The head of a robot arm pivots on the lower arm and carries the elbow housing. Design the half that holds the pivot.

Datum: the pivot's axis and the lower arm's face; x forward, y up, depth away from that face. The eye takes an 80 mm seal from depth 4, two 85 mm bearing cups between depths 15 and 51, and a 112 mm cap at 58 with four M5 screws on 99 mm.

A link's 40 mm pin presses in at x −265, y −8, with its shoulder at depth 13. The link pushes 32 mm in front of that shoulder, with up to 30 kN in an overrun (estimate).

The elbow housing bolts on at depth 140 with four M12 screws around x −316, y 145 and two 10 mm dowels at x −346, y 145 and x −272, y 212. Between, at depths 70 to 136, an upper arm swings about x −262, y −24 with a hub 160 mm across, and an upper link turns on a pin at x −225, y 166 with an eye 84 mm across. A conduit bend, 34 mm bore, sits at x −300, y 141, depth 13; its cables go on into the housing. Four M6 screws on a 54 mm square hold it. The elbow's gauge pin passes through the plate at x −170, y 189, under a lid with two M4 screws 96 mm apart around x −184, y 167.

Moving weight counts. 120 a year.

The part has to reach round the swinging upper arm, so it is a plate with a bridge at its upper rear corner. That shape suits a casting, and A356, heat-treated to T6, keeps the head light. For 120 a year a sand mould with a core is enough. Walls lean 1.2° to leave the sand.

The pin's seat decides the plate's thickness. With 30 kN acting 32 mm out, a 54 mm seat is pressed at about 105 MPa at its mouth. T6 metal bears that, since it yields at about 165 MPa; as cast it would yield near 85. A 30 mm seat would see about 260 MPa and give way. So the bore runs through the full 54 mm, from the boss to the far face.

Elsewhere a pocket 32 mm deep saves weight. The bridge is cored hollow, which also gives the cables their way from the conduit to the housing. Its end stays 40 mm solid for M12 threads 30 mm deep. The pivot's eye is bored from both sides, with room for the bearing's cage beside the cups.

The part in FreeCAD (millimetres):

```python
"""Head cheek. The origin lies on the pivot's axis, x forward and y up. z runs toward the lower arm, whose face is at z = 137: depth is 137 - z."""

import math
import FreeCAD as App
import Part
from FreeCAD import Vector

REAR_PIVOT = (-265, -8)  # of the rear link, from each pivot of the lower arm
ELBOW_AXIS = (-262, -24)  # from the head's pivot
UPPER_RISE = 23
TOP_PIVOT = (37, 190)  # of the upper link, from each pivot of the upper arm
UP = 1
DOWN = -1
DRAFT = 1.2
LEAD_IN = 0.8
EDGE_BREAK = 0.5
METRIC = {4: (0.7, 3.3), 5: (0.8, 4.2), 6: (1, 5), 12: (1.75, 10.2)}  # pitch and core


def polar(radius, angle, x=0, y=0):
    return x + radius * math.cos(math.radians(angle)), y + radius * math.sin(math.radians(angle))


def ring(count, diameter, start=0, x=0, y=0):
    return [polar(diameter / 2, start + 360 * k / count, x, y) for k in range(count)]


def corners(across_x, across_y, x=0, y=0):
    return [(x + i * across_x / 2, y + j * across_y / 2) for i, j in ((1, 1), (-1, 1), (-1, -1), (1, -1))]


def plain(points, z, way, d, depth, blind=False):
    """Cutters for equal holes whose mouths are at height z."""
    length = depth + (0.5 if blind else 1)
    return [Part.makeCylinder(d / 2, length, Vector(x, y, z - 0.5 * way), Vector(0, 0, way)) for x, y in points]


def tapped(points, z, way, size, depth):
    pitch, core = METRIC[size]
    return plain(points, z, way, size, depth, True) + plain(points, z, way, core, depth + math.ceil(2 * pitch), True)


def seat(points, z, way, d, depth, blind=True):
    """Bored to H7, with a lead-in."""
    lead_ins = [Part.makeCone(d / 2 + LEAD_IN, d / 2, LEAD_IN, Vector(x, y, z), Vector(0, 0, way)) for x, y in points]
    return plain(points, z, way, d, depth, blind) + lead_ins


def outline(*points):
    """The corner circles of an anticlockwise outline through points (x, y, radius). The radius is negative at an inside corner."""
    circles = []
    for k, (x, y, r) in enumerate(points):
        p = Vector(x, y, 0)
        u = (p - Vector(*points[k - 1][:2], 0)).normalize()
        v = (Vector(*points[(k + 1) % len(points)][:2], 0) - p).normalize()
        turn = u.cross(v).z
        c = p + (v - u) * (r / abs(turn))
        circles.append((c.x, c.y, math.copysign(r, turn)))
    return circles


def oblong(x0, x1, y0, y1, radius):
    return outline((x0, y0, radius), (x1, y0, radius), (x1, y1, radius), (x0, y1, radius))


def wrap(circles, z):
    """The outline of a band round circles (x, y, radius), anticlockwise."""
    angles = [math.degrees(math.atan2(b[1] - a[1], b[0] - a[0]) - math.acos((a[2] - b[2]) / math.hypot(b[0] - a[0], b[1] - a[1])))
              for a, b in zip(circles, circles[1:] + circles[:1])]
    edges = []
    for k, (x, y, r) in enumerate(circles):
        turn = (angles[k] - angles[k - 1] + 180) % 360 - 180
        u, v, s = circles[(k + 1) % len(circles)]
        start, middle, end = [Vector(*polar(r, angles[k] - turn * share, x, y), z) for share in (1, 0.5, 0)]
        edges.append(Part.Arc(start, middle, end).toShape())
        edges.append(Part.LineSegment(end, Vector(*polar(s, angles[k], u, v), z)).toShape())
    return Part.Wire(edges)


def slab(circles, root, end, edge=0):
    """Cast metal from root to end along z: it leans in by the draft, and the edges at its end are rounded."""
    inset = abs(end - root) * math.tan(math.radians(DRAFT))
    solid = Part.makeLoft([wrap(circles, root), wrap([(x, y, r - inset) for x, y, r in circles], end)], True, True)
    if edge:
        solid = solid.makeFillet(edge, [e for e in solid.Edges if abs(e.CenterOfMass.z - end) < 0.01])
    return solid


def round_boss(d, x, y, root, end):
    height = end - root
    return Part.makeCone(d / 2, d / 2 - height * math.tan(math.radians(DRAFT)), height, Vector(x, y, root))


FITTING_PITCH = 54
FITTING_BORE = 34
BOX_FACE = 124
ZERO_ON_LINK = 60
REAR_PIN_SEAT = seat([REAR_PIVOT], BOX_FACE, DOWN, 40, 54, False)  # for the link's pin, through boss and plate


def elbow_holes(x, y, face, through):
    """The way and the threads for a conduit's bend."""
    return plain([(x, y)], face, DOWN, FITTING_BORE, through) + tapped(corners(FITTING_PITCH, FITTING_PITCH, x, y), face, DOWN, 6, 12)


ARM_FACE = 137
PIVOT_SEAL = (65, 80, 7)
PIVOT_BEARING = (60, 85, 17)
EYE_FROM, BEARING_FROM, EYE_TO = 4, 12, 58
CUP_SET_BACK = 3
CAGE_ROOM = (82, 4)  # diameter and depth that the rollers and cage of a 32912 need beside the narrow face of its cup
CUPS_FROM = BEARING_FROM + CUP_SET_BACK
CAP_D = 112
CAP_PATTERN = ring(4, 99, 45)


def pivot_eye(x, y, cap_face, way):
    """The bearings' seat, the cap's threads and the cage's room from one side, and the seal's seat from the other."""
    return [*seat([(x, y)], cap_face, way, PIVOT_BEARING[1], EYE_TO - CUPS_FROM),
            *tapped([(x + u, y + v) for u, v in CAP_PATTERN], cap_face, way, 5, 12),
            *plain([(x, y)], cap_face + way * (EYE_TO - CUPS_FROM), way, *CAGE_ROOM, True),
            *seat([(x, y)], cap_face + way * (EYE_TO - EYE_FROM), -way, PIVOT_SEAL[1], CUPS_FROM - EYE_FROM, False)]


ARM_TOP = 62
CHEEK_FAR, CHEEK_SPLIT, CHEEK_NEAR, HEAD_FACE = 70, 104, 118, -3
CHEEK_BOSS, CHEEK_REAR, CHEEK_LOW, CHEEK_TOP, CHEEK_BROW = 78, -372, -62, 226, -150
CHEEK_CAP_FACE = ARM_FACE - EYE_TO
HEAD_ELBOW = (-300, 141)
BRIDGE_SCREWS, BRIDGE_DOWELS = [(-336, 100), (-336, 190), (-298, 192), (-296, 98)], [(-346, 145), (-272, 212)]
LID_AT = (-184, 167)
LID_PATTERN = [(-48, 0), (48, 0)]
GAUGE_WAY = polar(ZERO_ON_LINK, UPPER_RISE, ELBOW_AXIS[0] + TOP_PIVOT[0], ELBOW_AXIS[1] + TOP_PIVOT[1])
CHEEK_EYES = plain([*[(LID_AT[0] + x, LID_AT[1] - 12) for x in (-25, 25)], GAUGE_WAY], CHEEK_NEAR, DOWN, 9, CHEEK_NEAR - CHEEK_FAR)
CHEEK_LID_TAPS = tapped([(LID_AT[0] + x, LID_AT[1] + y) for x, y in LID_PATTERN], CHEEK_NEAR, DOWN, 4, 9)
CHEEK_NEAR_HOLES = [*REAR_PIN_SEAT, *elbow_holes(*HEAD_ELBOW, BOX_FACE, BOX_FACE - HEAD_FACE), *CHEEK_LID_TAPS]
CHEEK_FAR_HOLES = [*plain([(0, 0)], CHEEK_FAR, UP, CAP_D + 4, CHEEK_CAP_FACE - CHEEK_FAR, True), *pivot_eye(0, 0, CHEEK_CAP_FACE, UP),
                   *tapped(BRIDGE_SCREWS, HEAD_FACE, UP, 12, 30), *plain(BRIDGE_DOWELS, HEAD_FACE, UP, 10, 14, True)]
CHEEK_POCKET = outline((-225, -44, 14), (-84, -44, 14), (-84, 80, 14), (-36, 96, 6), (-156, 200, 14), (-225, 200, 14))
CHEEK_OUTLINE = [(0, 0, CHEEK_BOSS), (CHEEK_BROW - 10, CHEEK_TOP - 25, 25), (CHEEK_REAR + 45, CHEEK_TOP - 45, 45), (CHEEK_REAR + 30, CHEEK_LOW + 30, 30)]


def bridge_core():
    return slab(oblong(CHEEK_REAR + 14, -280, 92, CHEEK_TOP - 16, 28), CHEEK_SPLIT, HEAD_FACE + 40, 8)


def cheek_casting():
    """A bridge reaches across the upper arm to the elbow housing; a core hollows it."""
    bridge = outline((CHEEK_REAR, 80, 12), (-274, 80, 12), (-274, 188, 25), (-258, 206, 6), (-258, CHEEK_TOP, 6), (CHEEK_REAR, CHEEK_TOP, 45))
    near = slab(CHEEK_OUTLINE, CHEEK_SPLIT, CHEEK_NEAR, 8)
    far = slab(CHEEK_OUTLINE, CHEEK_SPLIT, CHEEK_FAR, 2 * EDGE_BREAK)
    # The bridge forms the upper rear corner
    far = far.cut(Part.makeBox(65, 65, CHEEK_SPLIT - CHEEK_FAR + 5, Vector(CHEEK_REAR - 5, CHEEK_TOP - 60, CHEEK_FAR - 5)))
    x, y = HEAD_ELBOW
    casting = near.multiFuse([
        far,
        slab(bridge, CHEEK_SPLIT, HEAD_FACE),
        round_boss(2 * ARM_TOP, 0, 0, CHEEK_NEAR, ARM_FACE - EYE_FROM),
        round_boss(66, *REAR_PIVOT, CHEEK_NEAR, BOX_FACE),
        slab(oblong(x - 35, x + 35, y - 35, y + 35, 8), CHEEK_NEAR, BOX_FACE),
    ]).removeSplitter()
    return casting.cut(slab(CHEEK_POCKET, CHEEK_FAR, CHEEK_SPLIT - 2, 5))


part = cheek_casting()
# The outside edges round the machined faces
ledges = [e for e in part.Edges if round(e.CenterOfMass.z, 2) in (HEAD_FACE, BOX_FACE, ARM_FACE - EYE_FROM)]
part = part.makeChamfer(EDGE_BREAK, ledges)
part = part.cut([bridge_core(), *CHEEK_NEAR_HOLES, *CHEEK_FAR_HOLES, *CHEEK_EYES]).removeSplitter()
# The mouth of the cap's recess
mouths = [e for e in part.Edges if isinstance(e.Curve, Part.Circle)
          and abs(e.Curve.Radius - (CAP_D + 4) / 2) < 0.01 and abs(e.Curve.Center.z - CHEEK_FAR) < 0.01]
part = part.makeChamfer(EDGE_BREAK, mouths)

result = part
Part.show(result)
```
